This fixed cover forms a robot's neck and hides the bearing on which the head turns. The datum is the turning axis at the top of the plate that carries the bearing; heights go up from there.

- Plate: M4 threads at (±52, ±28). At (±62, ±10) other M4 screws come up from below and end level with its top.
- Bearing housing: 76 mm diameter up to 14, then 48 mm up to 27; fixed pins in it reach 35 mm radius and height 40; a moving pin sweeps 35.5 mm radius at height 35.
- Head shaft: 32 mm diameter, with a 60 mm flange from 103 to 110. The cover is lowered over the flange, with the shaft in place.
- Chest opening round the neck: 151 × 147 mm oval.
- Helmet: underside at about 91, with a 76 mm opening round the axis; it turns 45° each way.
- A separate collar continues the outside above a V-shaped edge: 23 high at its rounded tip in front, 85 at 100 mm to each side and round the back.
- Painted white; 100 a year.

The neck is two walls in one: a flared outside to look at and a sleeve inside to hide the bearing. A print in ABS makes both together, standing on its floor and without supports.

The outside starts as an oval of 148 × 144, which leaves 1.5 mm in the chest opening, and widens from a height of 20 upward to the collar's V edge. At the sides the opening's rim is about 30 high, so the gap there is only about 0.5 mm. The wall is 2.5 mm.

The sleeve is 43 mm in radius inside up to height 61, so the moving pin clears it by 7.5 mm. It then narrows to 32 mm. That still lets the 60 mm flange through, with 2 mm to spare all round, when the neck is lowered on. The narrow part is 34.5 mm in radius outside and ends at 101. It therefore reaches into the helmet's 76 mm opening with a 3.5 mm gap, and nobody sees the shaft.

The screws sit on the 3 mm floor between the two walls, where a driver reaches them from above. Four more holes in the floor leave room for the ends of the plate's other screws.

The part in CadQuery (millimetres):

```python
"""Neck. Heights count from the ground under the robot; the brief's datum is at NECK_Z. The front is at -y."""

import math
import cadquery as cq

NECK_ROWS = [(1215, 74, 72, 72, 2, 0), (1255, 74, 72, 72, 2, 0), (1275, 77, 79, 74, 2, 0), (1295, 88, 89, 80, 2, 0), (1320, 105, 101, 90, 2, 0), (1355, 129, 116, 103, 2, 0)]
TRIM_WALL = 2.5
COLLAR_LOW = (1253, 1320, 100)
HEAD_Z = 1459
CLEAR = {3: 3.4, 4: 4.5, 5: 5.5, 6: 6.6, 8: 9, 10: 10.5}
NECK_Z = 1235
HANGER_BOLTS = [(x, y) for x in (-62, 62) for y in (-10, 10)]
NECK_BOLTS = [(x, y) for x in (-52, 52) for y in (-28, 28)]


def oval(turn, n):
    """A point of the unit oval of fullness n."""
    c, s = math.cos(turn), math.sin(turn)
    r = (abs(c) ** n + abs(s) ** n) ** (-1 / n)
    return r * c, r * s


def ring(points):
    return cq.Wire.assembleEdges([cq.Edge.makeSpline(points, periodic=True, parameters=list(range(len(points) + 1)))])


def slab(low, high):
    return cq.Workplane("XY", origin=(0, 0, low)).rect(800, 800).extrude(high - low)


def turned(points):
    """A solid turned about the z axis from a section (radius, height)."""
    return cq.Workplane("XZ").polyline(points).close().revolve(360, (0, 0, 0), (0, 1, 0))


def blend(rows, count):
    """Rows at even steps, on curves that pass through the given ones and never overshoot them."""
    steps = [math.dist(a[:4], b[:4]) for a, b in zip(rows, rows[1:])]
    rates = [[(v - u) / h for u, v in zip(a, b)] for a, b, h in zip(rows, rows[1:], steps)]
    slopes = [rates[0], *([2 * p * q / (p + q) if p * q > 0 else 0 for p, q in zip(a, b)] for a, b in zip(rates, rates[1:])), rates[-1]]
    out = []
    for i in range(count):
        s, k = i * sum(steps) / (count - 1), 0
        while k < len(steps) - 1 and s > steps[k]:
            s, k = s - steps[k], k + 1
        t, h = s / steps[k], steps[k]
        out.append([(1 + 2 * t) * (1 - t) ** 2 * a + t * (1 - t) ** 2 * h * p + t * t * (3 - 2 * t) * b + t * t * (t - 1) * h * q for a, b, p, q in zip(rows[k], rows[k + 1], slopes[k], slopes[k + 1])])
    return out


def skin_point(row, turn):
    z, width, front, back, n, dip = row
    u, v = oval(turn, n)
    return cq.Vector(width * u, v * ((front + back) / 2 + (back - front) / 2 * math.tanh(3 * v) / math.tanh(3)), z - dip * math.sin(turn) ** 2)


def skin(rows, inset=0.0, sections=30):
    """A smooth upright solid through the rows, its surface moved inward by inset."""
    fine, wires = blend(rows, 4 * sections + 1), []
    turns = [math.pi / 2 + math.pi * (j + 0.5) / 20 for j in range(40)]
    for k in range(0, len(fine), 4):
        points = []
        for turn in turns:
            sideways = skin_point(fine[k], turn + 0.01) - skin_point(fine[k], turn - 0.01)
            upward = skin_point(fine[min(k + 1, len(fine) - 1)], turn) - skin_point(fine[max(k - 1, 0)], turn)
            normal = sideways.cross(upward).normalized()
            points.append(skin_point(fine[k], turn) - normal * inset)
        if k in (0, len(fine) - 1):
            points = [cq.Vector(p.x, p.y, points[0].z) for p in points]
        wires.append(ring(points))
    return cq.Workplane(obj=cq.Solid.makeLoft(wires))


def neck_body(inset=0.0):
    return skin(NECK_ROWS, inset, 24)


def above_collar(tip, side, reach):
    """All that lies above an edge of the collar: level at the back, a rounded V at the front."""
    slope, wide = (side - tip) / reach, reach + 20
    a, b, c, d = ((x, tip + abs(x) * slope) for x in (-wide, -14, 14, wide))
    front = cq.Workplane("XZ").moveTo(*a).lineTo(*b).tangentArcPoint(c, relative=False).lineTo(*d).close().extrude(300)
    return front.union(slab(side, side + 100))


THROAT = [(43, NECK_Z), (43, 1296), (32, 1308), (32, 1336)]  # inside of the sleeve that hides the neck joint: radius, height

bolt_holes = (
    cq.Workplane("XY", origin=(0, 0, NECK_Z))
    .pushPoints(NECK_BOLTS + HANGER_BOLTS)
    .circle(CLEAR[4] / 2)
    .extrude(4, both=True)
)

neck = (
    neck_body()
    .cut(neck_body(TRIM_WALL).intersect(slab(NECK_Z + 3, HEAD_Z)))
    .cut(slab(0, NECK_Z))
    .cut(above_collar(*COLLAR_LOW))
    .union(turned([(0, NECK_Z), *((r + TRIM_WALL, z) for r, z in THROAT), (0, THROAT[-1][1])]))
    .cut(turned([(0, NECK_Z), *THROAT, (0, THROAT[-1][1])]))
    .cut(bolt_holes)
)

result = neck
```
